Two flaps let smoke out past a stove's baffle at reloading. Each flap needs a stop and sealing face, loose enough to lift out by hand. That makes 4,000 a year.

Datum: the sloping plane that touches the supports; x from the flap's middle, y rearward from the baffle's edge.
- Supports: a 25.4 mm tube with its crown at y = 33, and a ledge from y = 131.
- Side limits: baffle at x = -73, air channel at x = 74. Rear limit: y = 152.
- The shut flap covers x = ±61 and y = 18 to 80, with its underside 24 mm above the datum.
- A fibre board, 137 x 146 x 20 mm with a 102 x 78 mm opening that starts at y = 18.5, lies on the same supports below and must carry no load.

Smoke needs 4,500 mm², and the flap should lap the opening by 5 mm. A dropped lever puts 140 N on the piece. Temperature 800 °C.

At 800 °C mild steel would scale away, so this is 3 mm stainless 304, laser cut, with both sides and the back bent down. The sides stand on the tube and the back on the ledge. The baffle closes the open front.

It is 24 mm high, to meet the flap. Under its top there are 21 mm for the 20 mm board, which therefore stays unloaded.

Outside it measures 145 x 150 mm. That leaves 2 mm each way, and 150 mm of this steel grows by 150 x 18e-6 x 780 = 2.1 mm, while the steel body round it grows too.

The port is 102 x 50 mm, about 5,100 mm². Below it, the tube leaves gaps of 40 mm behind and 6.6 mm in front, so 46.6 x 102 = 4,750 mm² stays free. The flap laps it by 10 mm at the sides and at least 5 mm at front and rear.

Of the 140 N, each side strip takes 70 N about 14 mm from its wall. Over 50 mm of length that is 13 MPa, against about 80 MPa that hot 304 bears. Small gaps at the rear corners let the flanges fold.

The part in CadQuery (millimetres):

```python
"""Seat frame. Here y = 0 is its own front edge, 0.5 mm behind the baffle's edge."""

import cadquery as cq

DUCT = 3
SEAT_W, SEAT_L, SEAT_T, SEAT_PORT, SEAT_RIM, SEAT_CORNER_GAP = 145, 150, 24, (102, 50), 23, 0.5

# The flap's closing stop and sealing face. Its sides stand on the rear tube and its back on the ledge, clear of the board inside
side, bend = (SEAT_W - DUCT) / 2, 2 * DUCT
on_front = (True, False, False)

# Sheets of thickness DUCT, folded with inside radii of one thickness
sides = (
    cq.Workplane("XY")
    .box(SEAT_W, SEAT_L - bend, SEAT_T, centered=on_front)
    .faces(">Z").edges("|Y").fillet(bend)
    .faces("<Z or |Y").shell(-DUCT)
)
back = (
    cq.Workplane("XY")
    .box(SEAT_W - 2 * bend, SEAT_L, SEAT_T, centered=on_front)
    .faces(">Z").edges(">Y").fillet(bend)
    .faces("<Z or <Y or |X").shell(-DUCT)
)

# below the bends, sides and back run on and close the corners
back_run = (
    cq.Workplane("XY", origin=(0, SEAT_L - DUCT, 0))
    .box(SEAT_W, DUCT, SEAT_T - bend, centered=on_front)
)
side_runs = (
    cq.Workplane("XY")
    .pushPoints([(-side, 0), (side, 0)])
    .box(DUCT, SEAT_L - DUCT - SEAT_CORNER_GAP, SEAT_T - bend, centered=on_front)
)

port = (
    cq.Workplane("XY", origin=(0, SEAT_RIM, 0))
    .box(*SEAT_PORT, SEAT_T, centered=on_front)
    .edges("|Z").fillet(DUCT)
)

result = sides.union(back).union(back_run).union(side_runs).cut(port)
```
